- One of two blades that cut grass and scrub under a mower's deck, lift it and throw the clippings out.
- It swings freely on a shoulder bolt, 16 mm in diameter and 4.5 mm long, and must fold back when it meets a stone.
- Datum: the bolt's axis. The crankshaft is 200 mm away, and the carrier turns clockwise seen from above, at 3,050 r/min.
- The outermost cutting point must run on a circle of 300 mm radius. The deck's wall is 12 mm beyond.
- The carrier lies directly on top of the shoulder; its end has a 24 mm radius about the bolt.
- Sand, stones and wet grass.
- Dealers fit them in pairs; 1,200 a year.

A 4 mm plate leaves 0.5 mm of play on the 4.5 mm shoulder, so the blade swings. Wear steel of 450 HB keeps its edge in sand.

The leading edge is ground at 30 degrees on top, which puts the sharp line at the bottom. Its outer corner is 98 mm out and 36 mm forward of the bolt, so it runs at √(298² + 36²) = 300 mm.

That holds only if the blade flies straight. The wing on the trailing side balances the leading edge and brings the centre of mass onto the line from crankshaft through bolt. The wing is bent up 30 degrees to lift grass. It starts 34 mm from the bolt, clear of the carrier's end.

Hard plate cracks in tight bends, so the bend has a 12 mm inside radius, three thicknesses, and a round relief at its root.

The blade weighs about 0.2 kg and pulls 5.0 kN. Beside the 16.3 mm hole, 27.7 x 4 mm of steel carries it at 45 MPa.

The part in OpenSCAD (millimetres):

```openscad
// Blade. Swings back on its bolt when it strikes a stone. The carrier turns clockwise seen from above; the leading edge is bevelled on top.

$fn = 96;
eps = 0.01;

PIN_PLAY = 0.3;
CUT_WIDTH = 600;
BLADE_T = 4;
BLADE_W = 44;
BLADE_EDGE_W = 14;
BLADE_EDGE_L = 70;
BLADE_BEVEL = 30;
BLADE_REACH = 98;
WING_X = [34, 90];
WING_Y = 14;  // the wing's knee lies where it balances the cutting edge
WING_W = 28;
WING_ANGLE = 30;
WING_R = 3 * BLADE_T;  // bent across the plate's rolling direction, with a round relief at its root
WING_RELIEF = 4;
SHOULDER_D = 16;

half = BLADE_W / 2;
lead = BLADE_W / 2 + BLADE_EDGE_W;
run = BLADE_T / tan(BLADE_BEVEL);

function turned(radius, degrees, centre = [0, 0]) =
    centre + radius * [cos(degrees), sin(degrees)];

function xy(c) = [c[0], c[1]];
function unit(v) = v / norm(v);

// Points of the arc that rounds corner c between its neighbours a and b.
function corner_arc(a, c, b, r) =
    let (
        u = unit(a - c),
        v = unit(b - c),
        h = acos(u * v) / 2,
        centre = c + unit(u + v) * r / sin(h),
        from = c + u * r / tan(h) - centre,
        start = atan2(from[1], from[0]),
        sweep = sign(cross(c - a, b - c)) * (180 - 2 * h),
        steps = ceil($fn * abs(sweep) / 360)
    )
    [for (i = [0 : steps]) turned(r, start + sweep * i / steps, centre)];

// A face through corners [x, y] or [x, y, radius].
module rounded_polygon(corners) {
    n = len(corners);
    polygon([
        for (i = [0 : n - 1])
            let (c = corners[i])
            each len(c) < 3
                ? [c]
                : corner_arc(xy(corners[(i + n - 1) % n]), xy(c), xy(corners[(i + 1) % n]), c[2])
    ]);
}

// Section of sheet t thick with one bend at x = knee; r is the inside radius of the bend.
module folded(knee, width, angle, t, r) {
    end = turned(width, angle, [knee, 0]);
    rounded_polygon([
        [0, 0], [knee, 0, r + t], end,
        turned(t, angle + 90, end), [knee - t * tan(angle / 2), t, r], [0, t]
    ]);
}

// The origin is its pivot, and its centre of mass lies on x, so that it spins as drawn, with the cutting corner outermost.
// The wing on its trailing edge lifts the grass and throws the clippings
module blade_blank() {
    tip = BLADE_REACH;
    root = tip - BLADE_EDGE_L;
    heel = WING_Y - 2 * BLADE_T;
    foot = WING_Y - 5;
    inner = WING_X[0];
    outer = WING_X[1];

    linear_extrude(BLADE_T)
        difference() {
            rounded_polygon([
                [-half, -half, 20], [4, -half, 10], [root, -lead], [tip, -lead],
                [tip, heel, 4], [outer, heel], [outer, foot],
                [inner, foot], [inner, foot - 2 * WING_RELIEF, WING_RELIEF],
                [4, half, 10], [-half, half, 20]
            ]);
            circle(d = SHOULDER_D + PIN_PLAY);
        }

    translate([inner, 0, 0])
        rotate([90, 0, 90])
            linear_extrude(outer - inner)
                folded(WING_Y, WING_W, WING_ANGLE, BLADE_T, WING_R);
}

difference() {
    blade_blank();
    rotate([90, 0, 90])
        linear_extrude(CUT_WIDTH / 2)
            polygon([
                [-lead, 0],
                [run - lead + eps / tan(BLADE_BEVEL), BLADE_T + eps],
                [-lead - eps, BLADE_T + eps],
                [-lead - eps, 0]
            ]);
}
```
